- Task: seat a reducer, true to its axis, behind the tilting frame of a dental mill.
- Datum: the axis at the reducer's face, seen from behind; x right, y up. The frame's rear face lies 10 mm deeper.
- Reducer: 35 mm pilot, 2 mm long; four M3 screws on a 46 mm circle, at 45°, reach into the frame.
- Frame: 4 mm dowels at x −28 and −70, y 0; M3 threads at (27, −10) and (−79, −10).
- A flag of 16.5 mm radius turns inside. Its sensor, 8 mm wide, lies from x 12 to 33 with its back 8.5 mm deep; its M2.5 screw at x 24 enters the frame.
- Sheet housing: side walls at x −88.5 and 34.5, each held by an M2.5 screw at y 9.5. Its cover lies at y 21, over a 2.5 mm foam strip. Nuts hang in both top corners.
- Torque 9 N·m.
- Quantity: 1,000 yearly.

This is a flat plate whose bore and dowel holes must agree, so I mill it from 6061-T6, 10 mm thick.

- One 35 mm bore runs right through. It centres the pilot and leaves the flag 1 mm all round.
- One dowel has a 4.02 mm hole, the other a slot 6 mm long and 4.05 mm wide. The plate is located without fighting the spacing of the pins.
- The reducer's screws pass through to the frame, so the plate is only clamped. At 9 N·m each carries 9 / (4 x 0.023) = 98 N sideways.
- A slot 8.1 mm wide and 8.5 mm deep seats the sensor and keeps it from turning. It opens at the right edge, where the plug and wires lie.
- The plate spans the housing's full width, so its ends take the side screws.
- The top edge is at 19.3, which squeezes the foam by 0.7 mm. Both top corners are cut back 5 mm for the nuts; the other 5 mm carries the foam.

The part in CadQuery (millimetres):

```python
"""Drive mount."""

import math

import cadquery as cq

CLEAR = {2.5: 2.9, 3: 3.4, 4: 4.5}
SLIP = 0.02
DOWEL_D = 4
TAPPED = {2.5: 7.5, 3: 7, 4: 11}  # usual depth of a blind tapped hole
WALL_T = 1.52
FOAM_W = 5
PILOT_D = 35
REDUCER_BOLTS = [
    (46 / 2 * math.cos(math.radians(a)), 46 / 2 * math.sin(math.radians(a))) for a in (45, 135, 225, 315)
]
EYE_Z = (-8.5, -2.5)
EYE_SCREW = 24
EYE_SLOT, EYE_SLOT_END = 8.1, 45
MOUNT_T, MOUNT_Z = 10, (-28, 19.3)
TAB_ROOM_W, TAB_ROOM_Z, TAB_ROOM_R = 12, 15, 3.5  # in the mount, for the rear housing's tabs and nuts
MOUNT_DOWELS, MOUNT_SLOT, MOUNT_BOLTS = [(-28, 0), (-70, 0)], (6, 4.05), [(27, -10), (-79, -10)]
REAR_X = (-36, 90)
MOUNT_X = (WALL_T - REAR_X[1], -WALL_T - REAR_X[0])
TIE_Z = 9.5


def span(u, v, depth, radius):
    """A block between two pairs of limits, down from z = 0, with rounded upright edges."""
    return (
        cq.Workplane("XY")
        .box(u[1] - u[0], v[1] - v[0], depth, centered=False)
        .edges("|Z")
        .fillet(radius)
        .translate((u[0], v[0], -depth))
    )


mount = span(MOUNT_X, MOUNT_Z, MOUNT_T, 1)

for x in MOUNT_X:
    room = span(
        (x - TAB_ROOM_W, x + TAB_ROOM_W),
        (TAB_ROOM_Z, MOUNT_Z[1] + TAB_ROOM_R + 1),
        MOUNT_T - FOAM_W,
        TAB_ROOM_R,
    )
    mount = mount.cut(room)

mount = (
    mount.pushPoints([(0, 0)])
    .hole(PILOT_D)
    .pushPoints(REDUCER_BOLTS + MOUNT_BOLTS)
    .hole(CLEAR[3])
    .pushPoints(MOUNT_DOWELS[:1])
    .hole(DOWEL_D + SLIP)
    .pushPoints(MOUNT_DOWELS[1:])
    .slot2D(*MOUNT_SLOT)
    .cutBlind(-MOUNT_T)
)

for x, way in zip(MOUNT_X, (-1, 1)):
    tie = cq.Workplane("YZ", origin=(x, TIE_Z, -MOUNT_T / 2)).circle(2.5 / 2).extrude(-way * TAPPED[2.5])
    mount = mount.cut(tie)

mount = (
    mount.pushPoints([(EYE_SCREW, 0)])
    .hole(CLEAR[2.5])
    .pushPoints([(EYE_SLOT_END / 2, 0)])
    .rect(EYE_SLOT_END, EYE_SLOT)
    .cutBlind(EYE_Z[0])
)

result = mount
```
